Please design the front shell of our LC plug, 1.2 million a year. Distances run from its nose, heights from the ferrule's axis, in mm.

Port: outside 4.47 square, R0.4; nose bore 3.1 by 3.4 deep; latch root 3.3 wide, top at 3.4; square catch faces at 8.6, 4.3 wide, top at 5.05; behind them 2.3 wide.

Hub: 60° cone, 1.8 across at 3.15, then a 2.5 square, 3.2 over corners, to 4.9. It slides back 1.2, floats 0.15 each way and mustn't spin.

Rear body: face at 11.45; spigot 3.35 square, R0.9, reaching 6.1; bottom tongue 0.75 wide from 4.4; side barbs 1.55 high, from 8.08 to 9.1, standing 2.18 off the axis.

A trigger presses the latch from 6.7 high, 12 to 13 back. A tug puts 50 N from barbs to catch, damp included. V-0; our high-heat plastic needs 1 mm walls.

A 3.5 mm socket for the spigot leaves side walls of 0.49 mm, so the high-heat plastic is out and V-0 polyamide 6 is in. The mould parts left and right: the latch is a side outline, the windows open sideways, and pins from both ends form the bores.

The latch must bend, yet hold 50 N, which needs a damp test. Its leaf is about 0.8 mm thick, and the slot under it starts at 3.2 mm to give it length. A heel lands on the plug's top as a stop.

Windows of 1.1 x 1.7 mm take the barbs, which bear at 50/1.4 = 36 MPa. Slits above and below, from 3.9 mm back, let the sides spread 0.44 mm as the barbs pass; the lower one also takes the tongue. The shell ends at 11.3 mm, so the snap has 0.15 mm of overtravel. The hub's room is a 2.8 mm square behind a matching cone. The gate sits in a 0.2 mm dimple, clear of the port.

CAD program (CadQuery, mm):

```python
"""Housing."""

from math import radians, tan
import cadquery as cq

FRAME = 4.47
FRAME_R = 0.4
NOSE_BORE, NOSE_DEPTH = 3.1, 3.4
CATCH, EAR_W, EAR_TOP = 8.6, 4.3, 5.05
ROOT_W, ROOT_TOP, LEVER_W = 3.3, 3.4, 2.3
FERRULE_FREE = 4.95
TIP = CATCH - 10.4
HUB_X = TIP + FERRULE_FREE
HUB_NOSE_D = 1.8
HUB_CONE = 30
FLANGE_AF = 2.5
FLOAT = 0.15  # the mated hub's room to each side, more than the frame has in its port
HOUSING_L = 11.3
NOSE_EDGE = 0.3
WINDOW_X, WINDOW_L, WINDOW_H, WINDOW_R, SLIT_X, SLIT_W = 8.0, 1.1, 1.7, 0.15, 3.9, 1.0
GATE_X, GATE_D, DIMPLE_D, DIMPLE_DEPTH = 5.0, 0.6, 1.4, 0.2
SOCKET_X, SOCKET, SOCKET_R, THROAT_D = 5.8, 3.5, 0.9, 2.15
DRAFT = 0.5
ROOT_X, LEVER_END, HOOK_TOP = 1.3, 13.0, 6.55
THROAT, UNDER_BEND, LEAF_UNDER, LEAF_BEND, LEAF_END = (3.2, 2.55), (4.45, 2.55), (6.4, 3.3), (4.3, ROOT_TOP), (6.7, 4.2)
KNEE, LEVER_UNDER, HEEL = (7.1, 5.0), (CATCH, 3.8), (11.2, 4.4)
HOOK = [(12.1, 5.05), (LEVER_END, 5.05), (LEVER_END, HOOK_TOP), (12.15, HOOK_TOP), (12.05, 6.05)]
EAR = [(6.6, 3.85), (CATCH, 4.0), (CATCH, EAR_TOP), (7.8, EAR_TOP)]


def square(size, r):
    """A square with round corners."""
    return cq.Sketch().rect(size, size).vertices().fillet(r)


def plate(width, corners, rounds):
    """A plate centred on y = 0, from its corners (x, z) and the radii at some of them."""
    body = cq.Workplane("XZ", origin=(0, width / 2, 0)).polyline(corners).close().extrude(width)
    for (x, z), r in rounds.items():
        body = body.edges(cq.selectors.NearestToPointSelector((x, 0, z))).fillet(r)
    return body


def hub_cone():
    """The cone on the hub's nose, which is also its seat in the housing."""
    wide = HUB_NOSE_D + 2 * (SOCKET_X - HUB_X) * tan(radians(HUB_CONE))
    return (
        cq.Workplane("XY")
        .polyline([(HUB_X, 0), (HUB_X, HUB_NOSE_D / 2), (SOCKET_X, wide / 2), (SOCKET_X, 0)])
        .close()
        .revolve(360, (0, 0, 0), (1, 0, 0))
    )


def nose_bore():
    return cq.Workplane("YZ").circle(NOSE_BORE / 2).extrude(NOSE_DEPTH, taper=DRAFT)


def socket():
    """The housing's room behind the nose bore: throat, seat, a square that keys the hub, and the rear body's socket"""
    seat = (
        cq.Workplane("YZ", origin=(NOSE_DEPTH, 0, 0))
        .placeSketch(square(FLANGE_AF + 2 * FLOAT, FRAME_R))
        .extrude(SOCKET_X - NOSE_DEPTH)
        .intersect(hub_cone())
    )
    throat = cq.Workplane("YZ", origin=(NOSE_DEPTH, 0, 0)).circle(THROAT_D / 2).extrude(SOCKET_X - NOSE_DEPTH)
    rear = (
        cq.Workplane("ZY", origin=(HOUSING_L, 0, 0))
        .placeSketch(square(SOCKET, SOCKET_R))
        .extrude(HOUSING_L - SOCKET_X, taper=DRAFT)
    )
    # Two slits let the sides spread over the barbs with under 4 % of strain
    wide = SLIT_W / 2
    narrow = wide - (HOUSING_L - SLIT_X) * tan(radians(DRAFT))
    slit = (
        cq.Workplane("XY", origin=(0, 0, -FRAME / 2))
        .polyline([(SLIT_X, -narrow), (HOUSING_L, -wide), (HOUSING_L, wide), (SLIT_X, narrow)])
        .close()
        .extrude(FRAME)
        .edges("|Z and <X")
        .fillet(0.4)
    )
    return seat.union(throat).union(rear).union(slit)


top = FRAME / 2
housing = (
    cq.Workplane("YZ")
    .placeSketch(square(FRAME, FRAME_R))
    .extrude(HOUSING_L)
    .faces("<X")
    .edges()
    .fillet(NOSE_EDGE)
)

# Latch: root and leaf, the narrower lever with its hook, and the ears that catch in the port
leaf = plate(
    ROOT_W,
    [(ROOT_X, top), (THROAT[0], top), THROAT, UNDER_BEND, LEAF_UNDER, LEVER_UNDER, (CATCH, LEVER_UNDER[1] + 0.8), LEAF_END, LEAF_BEND, (ROOT_X, ROOT_TOP)],
    {(ROOT_X, ROOT_TOP): 0.2, THROAT: 0.3, UNDER_BEND: 3, LEAF_UNDER: 3, LEAF_BEND: 3},
)
lever = plate(
    LEVER_W,
    [LEAF_BEND, LEAF_UNDER, LEVER_UNDER, HEEL, *HOOK, KNEE, LEAF_END],
    {HOOK[1]: 0.3, HOOK[2]: 0.3, HOOK[3]: 0.3, KNEE: 0.3, LEAF_END: 0.6},
)
ears = plate(EAR_W, EAR, {EAR[-1]: 0.6})
housing = housing.union(leaf).union(lever).union(ears)

housing = housing.cut(nose_bore()).cut(socket())
window = (
    cq.Workplane("XY")
    .box(WINDOW_L, FRAME, WINDOW_H)
    .edges("|Y")
    .fillet(WINDOW_R)
    .translate((WINDOW_X + WINDOW_L / 2, 0, 0))
)
housing = housing.cut(window)

# A dimple in one side keeps the gate's stub under the face that slides in the port
dimple = cq.Workplane("XZ", origin=(GATE_X, -top, 0)).circle(DIMPLE_D / 2).extrude(-DIMPLE_DEPTH)
gate = cq.Workplane("XZ", origin=(GATE_X, DIMPLE_DEPTH - top, 0)).circle(GATE_D / 2).extrude(DIMPLE_DEPTH / 2)
result = housing.cut(dimple).union(gate)
```
